The cast aluminium shin frame of our artificial leg ends in a round neck, which must be squeezed onto a slit liner and the shin tube inside it. Please design the clamp that does the squeezing.

Heights are below the knee axis. The neck is 43 mm in diameter and runs from 197 down to its end at 237. Above 197 it widens in a cone. A 3 mm slit opens the neck at the rear over its whole height.

The grip must hold the tube while 1,226 N acts 128 mm ahead of its axis, and a fitter must be able to release and tighten it many times with an ordinary hex key. It sits under trousers, so avoid sharp corners. It will be sweated on. Quantity: 400 a year.

A slit ring pulled together by screws grips all round and releases without marking the neck. The bore is 43.1 mm, so it slides on. The ring is 39.5 long and stops 0.5 short of the cone. Its 3 mm slit lies over the neck's.

Two M4 cap screws, 18.5 apart, cross an ear behind the neck and spread the pull along the height. They thread straight into the far half of the ear, so there are no loose nuts. At an assumed 4 kN each, the band's 73 mm² section is in tension with 8,000/73 = 110 MPa, which is why I take 7075-T6 for a wall of only 1.95 mm. Sweat pits this alloy, so the ring is anodised.

The ring is turned to the ear's outline, 59 mm across, then milled round beside the ear, drilled and slit. Turning gives the ear its sloping ends and the band its tapered edges, which are kind to cloth. A 4.5 mm radius joins ear and band, where the screws bend it. On the side of the screw heads their 7.5 mm recesses cut into this radius and leave 1.16 mm of wall at the thinnest point, but the whole section there is still over 100 mm², against the band's 73.

Milling alone would leave the edges of the ear's two sides sharp, and the slit two more down the ear's back. They would catch on cloth, so all of them are rounded by 0.5 mm before the ring is anodised. The rims of the band's ends are turned with a 0.8 mm radius. A 3 mm hollow leads from the band's taper into the ear's slope, so that the rounding runs on from ear to band without a break. The rims of the screw recesses lie within 0.3 mm of the screw heads, which stand 3 mm proud and keep cloth off them. On the ear's other side the two threads come out bare, and the model leaves their rims sharp: they must be countersunk to 5 mm before the ring is anodised.

The part in build123d (millimetres):

```python
"""Outer clamp."""

import math
from collections import namedtuple
from build123d import *

Bore = namedtuple("Bore", "at along d depth tap ream flat sink", defaults=(None, False, False, 0))  # tap: size, pitch, depth
NEAR = (0, -1, 0)
REAM_STOCK, REAM_RUNOUT, POINT = 0.2, 0.6, 140  # drills are 140 degree carbide


def tapped(at, along, size, pitch, depth, drilled=None, flat=False):
    return Bore(at, along, round(size - pitch, 2), drilled or depth + 2 * pitch, (size, pitch, depth), flat=flat)


FRAME_NECK = 43
FRAME_BOTTOM = -237
SLIT = 3
CLAMP_D = 47
CLAMP_TOP = -197.5
CLAMP_BOLT_X, CLAMP_BOLT_Z, CLAMP_EAR_HALF = 25, (-208, -226.5), 9
CLAMP_EDGE = 0.5  # rounds the edges that cloth touches; the hollows of 3 at the ear's root let it run on into the band
OUTER_CLAMP = [(FRAME_NECK + 0.1, FRAME_BOTTOM), (45, FRAME_BOTTOM, 0.8), (CLAMP_D, FRAME_BOTTOM + 4, 3), (CLAMP_D, CLAMP_TOP - 4, 3), (45, CLAMP_TOP, 0.8), (FRAME_NECK + 0.1, CLAMP_TOP)]
CLAMP_EAR = [OUTER_CLAMP[0], *OUTER_CLAMP[1:3], (59, FRAME_BOTTOM + 6.5, 3), (59, CLAMP_TOP - 6.5, 3), *OUTER_CLAMP[3:]]
CLAMP_BORES = [bore for z in CLAMP_BOLT_Z for at in [(CLAMP_BOLT_X, CLAMP_EAR_HALF + 3, z)] for bore in (
    Bore(at, NEAR, 7.5, 4, flat=True), tapped(at, NEAR, 4, 0.7, 2 * CLAMP_EAR_HALF + 4.5), Bore(at, NEAR, 4.5, CLAMP_EAR_HALF + 3))]


def contour(points):
    """The steps (start, end, signed radius) round an outline; a fourth number bows the edge that arrives at that point."""
    ends = []
    for before, point, after in zip(points[-1:] + points[:-1], points, points[1:] + points[:1]):
        here, size = Vector(*point[:2]), point[2] if len(point) > 2 else 0
        back, on = (Vector(*before[:2]) - here).normalized(), (Vector(*after[:2]) - here).normalized()
        cut = size / math.tan(math.radians(back.get_angle(on)) / 2) if size > 0 else -size
        ends.append((here + back * cut, here + on * cut, math.copysign(max(size, 0), on.cross(back).Z), point[3] if len(point) > 3 else 0))
    steps = [step for (a, b, radius, _), (c, _, _, bow) in zip(ends, ends[1:] + ends[:1]) for step in ((a, b, radius), (b, c, bow))]
    return [((a.X, a.Y), (b.X, b.Y), radius) for a, b, radius in steps if (b - a).length > 1e-6]


def halved(profile):
    return [(d / 2, *rest) for d, *rest in profile]


def outline(points, plane=Plane.XY):
    with BuildSketch(plane) as sketch:
        with BuildLine():
            for start, end, radius in contour(points):
                RadiusArc(start, end, -radius) if radius else Line(start, end)
        make_face()
    return sketch.sketch


def turned(profile, mode=Mode.ADD):
    revolve(outline(halved(profile), Plane.XZ), Axis.Z, mode=mode)


def block(low, high, mode=Mode.ADD):
    with Locations(low):
        Box(*(b - a for a, b in zip(low, high)), align=Align.MIN, mode=mode)


def bore_profile(bore):
    """A hole as its tools leave it: the drill's point, the reamed or tapped length, the countersink."""
    drill, deep = (bore.d - REAM_STOCK, bore.depth + REAM_RUNOUT) if bore.ream else (bore.d, bore.depth)
    mouth, length = (bore.tap[0], bore.tap[2]) if bore.tap else (bore.d, bore.depth)
    points = [(0, 0), *([(bore.sink, 0), (mouth, (bore.sink - mouth) / 2)] if bore.sink else [(mouth, 0)]), (mouth, length)]
    points += [(drill, length), (drill, deep)] if mouth != drill else []
    return points + [(0, deep + (0 if bore.flat else drill / 2 / math.tan(math.radians(POINT / 2))))]


def drilled(bores):
    for bore in bores:
        frame = Plane(bore.at, z_dir=bore.along)
        revolve(outline(halved(bore_profile(bore)), Plane(bore.at, frame.x_dir, -frame.y_dir)), Axis(bore.at, bore.along), mode=Mode.SUBTRACT)


with BuildPart() as clamp:
    turned(CLAMP_EAR)
    with BuildSketch(Plane.XY.offset(FRAME_BOTTOM)) as plan:
        Circle(CLAMP_D / 2)
        Rectangle(32, 2 * CLAMP_EAR_HALF, align=(Align.MIN, Align.CENTER))
        fillet(plan.vertices().filter_by_position(Axis.X, 15, 25), 4.5)
    extrude(amount=CLAMP_TOP - FRAME_BOTTOM, mode=Mode.INTERSECT)
    block((0, -SLIT / 2, FRAME_BOTTOM), (32, SLIT / 2, CLAMP_TOP), Mode.SUBTRACT)
    fillet(clamp.edges().filter_by(Axis.Z).sort_by(Axis.X)[-4:], CLAMP_EDGE)  # the four edges down the ear's back, and all that run on smoothly from them
    drilled(CLAMP_BORES)

result = clamp.part
```
